We need a fastener for the front edge of a removable plastic side panel on an indoor patrol robot. Two screws hold the panel's rear; the front must go on and come off without tools.

- Datum: the panel's flat inside face, at the front edge of the opening that it covers.
- The panel is 3 mm ABS and may not be pierced. Your part is fixed to its inside face, within the opening.
- The body wall starts at that edge and runs forward. Its outer face is 0.15 mm below the datum face. It is nominally 4 mm thick, but forming leaves anything from 2.5 to 5.5 mm.
- The panel slides forward across the edge to close, and at least 50 mm back to open.
- It must not rattle. Disinfectant mist gets in.

Two per panel and two panels per robot make 200 a year.

The wall's thickness varies by 3 mm, so a rigid hook would either rattle or jam. A spring takes up the difference. Stainless 301 strip is springy as rolled and stands the mist, so it needs no hardening or plating. It is laser-cut and bent from 0.46 mm strip, 30 mm wide.

The foot is a flat about 22 mm long, which gives some 670 mm² for adhesive, so the panel stays unpierced. From there the strip steps down to 11.3 mm below the panel, then rises at about 24 degrees to a crest 7 mm behind the wall's edge. At 19 degrees the crest would sit about 0.2 mm higher than the inner face of a 4 mm wall, and would press there, but it would miss a 2.5 mm wall by 1.3 mm. So the tongue is bent 5 degrees further up, at the bottom of the step. That lifts the free crest by 1.95 mm, and it still presses on the thinnest wall by some 0.6 mm. The part is drawn free, as it leaves the shop; every wall pushes the tongue down.

Past the crest the end turns down again to about 7 mm below the panel; the thickest wall reaches down to 5.65 mm. That lead-in catches the edge of even the thickest wall as the panel is pushed forward. All bends have a 2 mm inside radius.

The part in CadQuery (millimetres):

```python
"""Panel hook. Its tongue springs in behind the shell as the panel is pushed forward."""

import cadquery as cq

SIDES = (-1, 1)  # the two faces of the strip
BOND = 0.05
SHELL_WALL = 4
COVER_GAP = 0.15
HOOK_W = 30
HOOK_T = 0.46
HOOK_R = 2
HOOK_FREE = 5  # degrees that the tongue is bent further than it sits on a 4 mm wall: it presses on any wall from 2.5 to 5.5


def sheet_section(path, thickness, radii):
    """The section of a bent sheet whose middle runs along path, with these inner radii."""
    points = [cq.Vector(*p) for p in path]
    ways = [(b - a).normalized() for a, b in zip(points, points[1:])]
    lefts = [cq.Vector(-w.y, w.x, 0) for w in ways]
    sides = []
    for side in SIDES:
        row = [(points[0] + lefts[0] * (side * thickness / 2), 0)]
        for k, r in enumerate(radii):
            mitre = (lefts[k] + lefts[k + 1]) * (1 / (1 + lefts[k].dot(lefts[k + 1])))
            inside = ways[k].cross(ways[k + 1]).z * side > 0
            row.append((points[k + 1] + mitre * (side * thickness / 2), r if inside else r + thickness))
        sides.append([*row, (points[-1] + lefts[-1] * (side * thickness / 2), 0)])
    corners = sides[0] + sides[1][::-1]

    outline = [p for p, _ in corners]
    section = cq.Sketch().polygon([*outline, outline[0]])
    for p, r in corners:
        if r:
            section = section.vertices(cq.selectors.NearestToPointSelector(p.toTuple())).fillet(r).reset()
    return section


def bent(path, thickness, radii, width):
    """A strip along x, bent to a path in y and z."""
    return cq.Workplane("YZ").placeSketch(sheet_section(path, thickness, radii)).extrude(width / 2, both=True)


HOOK_FOOT = -BOND - HOOK_T / 2
HOOK_TURN = cq.Location((15, -12, 0)) * cq.Location((0, 0, 0), (0, 0, 1), -HOOK_FREE) * cq.Location((-15, 12, 0))  # upward, about the bottom of the step
HOOK_TONGUE = [(HOOK_TURN * cq.Location(p)).toTuple()[0] for p in ((-8, 0.2 - COVER_GAP - SHELL_WALL, 0), (-17, -10, 0))]  # crest and end, turned from where they sit to where they are free
HOOK_STRIP = [(42, HOOK_FOOT), (18, HOOK_FOOT), (15, -12), *HOOK_TONGUE], HOOK_T, [HOOK_R] * 3, HOOK_W  # foot, step, tongue, lead-in

result = bent(*HOOK_STRIP)
```
